We need a cover over the optical encoder at the back of a motor. Take the motor's rear face as datum, with depths running back from it.

That face is 56.2 mm square with corners recessed 9.8 mm. It has a rim 49.6 mm across and 1.2 mm high, and four M2.5 threads, 5 mm deep, at (±15.5, ±25.2). Inside stand a 47 mm round board, up to 4.6 mm deep, a reader up to 12.6 mm, and a hub on the shaft that can reach 15 mm.

On the -x side six 0.9 mm wires leave the board side by side, 1.25 mm apart, about 6 mm deep. A cable hood closes over them. It lies on the side of the cover and is held to it by two M2.5 screws, 10.7 mm deep and 9.7 mm either side of centre.

The cover may reach 24 mm back, with no screw head standing out. Workshop dust, 80 °C, knocks in handling. Yearly need: 30,000.

Nothing here needs a close fit, so the cover is die cast in A380 to its final size, then drilled, tapped and painted. Milling 30,000 deep cups would waste most of the metal.

It is 21 mm long with a 2.5 mm floor. The 18.5 mm room leaves 3.5 mm behind the hub at its rearmost setting. The room is round, 50 mm at the mouth, and drops over the 49.6 mm rim with 0.2 mm a side. A round room in a square body also thickens the wall away from the middle of each side: the hood's screws find about 5.3 mm of metal, where the middle has 3.3.

The four cover screws sit in pockets 3.7 mm deep, which bury a 2.5 mm cap head. A notch 11 mm wide and 9.5 mm deep, open at the mouth, lets the cover slide on over the plugged-in wires. Draft is 1 degree outside and 2.3 degrees inside.

The model, in FreeCAD:

```python
"""Encoder cover."""

import math
import FreeCAD as App
import Part
from FreeCAD import Vector

CAP_FRAME = 56.6  # the castings at their parting line
RECESS = 9.8  # corner recesses, room for M5 heads behind the ears
RECESS_R = 5
SHOULDER_R = 1
OUTER_DRAFT = 1
INNER_DRAFT = 3
FRONT_CAP_L = 11
REAR_CAP_L = 12
COVER_L = 21
TIE_X, TIE_Y = 15.5, 25.2  # tie screws and cover screws share these four axes
TIE_PLACES = [(sx * TIE_X, sy * TIE_Y) for sx, sy in ((1, 1), (-1, 1), (-1, -1), (1, -1))]
STACK_L = 92
STACK_FRONT = -FRONT_CAP_L
STACK_REAR = STACK_FRONT - STACK_L
CAP_BACK = STACK_REAR - REAR_CAP_L
EDGE_R = 0.5
COVER_FRAME = CAP_FRAME - 2 * REAR_CAP_L * math.tan(math.radians(OUTER_DRAFT))
COVER_BORE, COVER_WALL, COVER_FLOOR_R, COVER_DRAFT = 50, 2.5, 2.5, 2.3
COVER_POCKET_W, COVER_POCKET_DEPTH = 6.6, 3.7
COVER_HOLE = 2.9
SEAM_CHAMFER = 0.3
SIGNAL_NOTCH_W, SIGNAL_NOTCH_DEPTH = 11, 9.5
HOOD_FRONT = STACK_REAR + 1.5
HOOD_SCREWS, HOOD_SCREW_Y = (7.4, 24.2), 9.7  # behind the hood's front


def turned(point, angle):
    """A point, or a corner with its radius, turned about the origin."""
    c, s = math.cos(math.radians(angle)), math.sin(math.radians(angle))
    return (point[0] * c - point[1] * s, point[0] * s + point[1] * c, *point[2:])


def outline(corners, z=0):
    """A polygon of (x, y, radius) corners, as a wire at height z."""
    points = [Vector(c[0], c[1], z) for c in corners]
    spans = []  # start, middle and end of each corner's arc
    for i, point in enumerate(points):
        radius = corners[i][2]
        if radius == 0:
            spans.append((point, None, point))
            continue
        back = (points[i - 1] - point).normalize()
        ahead = (points[(i + 1) % len(points)] - point).normalize()
        half_angle = back.getAngle(ahead) / 2
        reach = radius / math.tan(half_angle)
        inward = (back + ahead).normalize()
        middle = point + inward * (radius / math.sin(half_angle) - radius)
        spans.append((point + back * reach, middle, point + ahead * reach))
    edges = []
    for i, (start, middle, end) in enumerate(spans):
        if middle is not None:
            edges.append(Part.Arc(start, middle, end).toShape())
        edges.append(Part.LineSegment(end, spans[(i + 1) % len(spans)][0]).toShape())
    return Part.Wire(edges)


def frame_corners(size):
    """The square with recessed corners that stack, caps and cover share."""
    half = size / 2
    flat = half - RECESS
    side = [(half, flat, SHOULDER_R), (flat, flat, RECESS_R), (flat, half, SHOULDER_R)]
    return [turned(corner, 90 * k) for k in range(4) for corner in side]


def pocket_corners(x, y, growth=0):
    """The rounded square of a screw head's pocket, open toward the corner recess."""
    cx = x + math.copysign(COVER_POCKET_W / 2, x)
    cy = y + math.copysign(COVER_POCKET_W / 2, y)
    half = COVER_POCKET_W + growth
    radius = COVER_POCKET_W / 2 + growth
    return [(cx + sx * half, cy + sy * half, radius) for sx, sy in ((-1, -1), (1, -1), (1, 1), (-1, 1))]


def notch_width(width, depth):
    """The width of a drafted notch, so far from its mouth."""
    return width - 2 * depth * math.tan(math.radians(INNER_DRAFT + 1))


def wire_notch(face, width, depth):
    """A drafted notch through the wall on the hood's side, from z = 0 downward."""
    lean = (width - notch_width(width, depth)) / 2
    profile = Part.Face(outline([(-width / 2, 0, 0), (lean - width / 2, -depth, 1), (width / 2 - lean, -depth, 1), (width / 2, 0, 0)]))
    # x to y, y to z
    profile.Placement = App.Placement(Vector(-face - 2, 0, 0), App.Rotation(Vector(1, 1, 1), 120))
    return profile.extrude(Vector(8, 0, 0))


def hood_holes(station):
    """The hood's screw axes in the frame of the casting whose front face is at that station."""
    return [App.Placement(Vector(0, 0, -station), App.Rotation()) * HOOD_SEAT
            * App.Placement(Vector(-x, side * HOOD_SCREW_Y, 0), App.Rotation())
            for x in HOOD_SCREWS for side in (-1, 1)]


HOOD_SEAT = (App.Placement(Vector(-CAP_FRAME / 2, 0, STACK_REAR), App.Rotation(Vector(0, 1, 0), -90 - OUTER_DRAFT))
             * App.Placement(Vector(HOOD_FRONT - STACK_REAR, 0, 0), App.Rotation()))


def cover_room():
    depth = COVER_L - COVER_WALL
    floor_r = COVER_BORE / 2 - depth * math.tan(math.radians(COVER_DRAFT))
    room = Part.makeCone(floor_r, COVER_BORE / 2, depth, Vector(0, 0, -depth))
    return room.makeFillet(COVER_FLOOR_R, [e for e in room.Edges if abs(e.CenterOfMass.z + depth) < 1e-4])


def cover_body():
    """The cover as cast; its mouth is z = 0."""
    mouth = outline(frame_corners(COVER_FRAME))
    back = mouth.makeOffset2D(-COVER_L * math.tan(math.radians(OUTER_DRAFT)), 2).Wires[0]
    back.translate(Vector(0, 0, -COVER_L))
    # spline walls on the long sides and round the corners, planes on the recesses' short flats
    back = Part.Wire([e if isinstance(e.Curve, Part.Line) and e.Length < RECESS else e.toNurbs().Edges[0]
                      for e in back.OrderedEdges])
    body = Part.makeLoft([mouth, back], True, True)
    body = body.makeChamfer(SEAM_CHAMFER, [e for e in body.Edges if abs(e.CenterOfMass.z) < 1e-4])
    # pockets for the screws' heads
    growth = COVER_POCKET_DEPTH * math.tan(math.radians(INNER_DRAFT))
    for x, y in TIE_PLACES:
        pocket = Part.makeLoft([outline(pocket_corners(x, y), COVER_POCKET_DEPTH - COVER_L),
                                outline(pocket_corners(x, y, growth), -COVER_L)], True, True)
        body = body.cut(pocket)
    body = body.removeSplitter()
    body = body.makeFillet(EDGE_R, [e for e in body.Edges if abs(e.CenterOfMass.z + COVER_L) < 1e-4])
    body = body.cut(cover_room())
    return body.cut(wire_notch(COVER_FRAME / 2, SIGNAL_NOTCH_W, SIGNAL_NOTCH_DEPTH))


cover = cover_body()
for x, y in TIE_PLACES:
    cover = cover.cut(Part.makeCylinder(COVER_HOLE / 2, COVER_L + 2, Vector(x, y, -COVER_L - 1)))
for seat in hood_holes(CAP_BACK)[2:]:  # M2.5
    hole = Part.makeCylinder(2.5 / 2, 7 + 1, Vector(0, 0, -7))  # 7 deep, 1 proud of the wall
    cover = cover.cut(hole.transformed(seat.toMatrix()))

result = cover.removeSplitter()
Part.show(result)
```
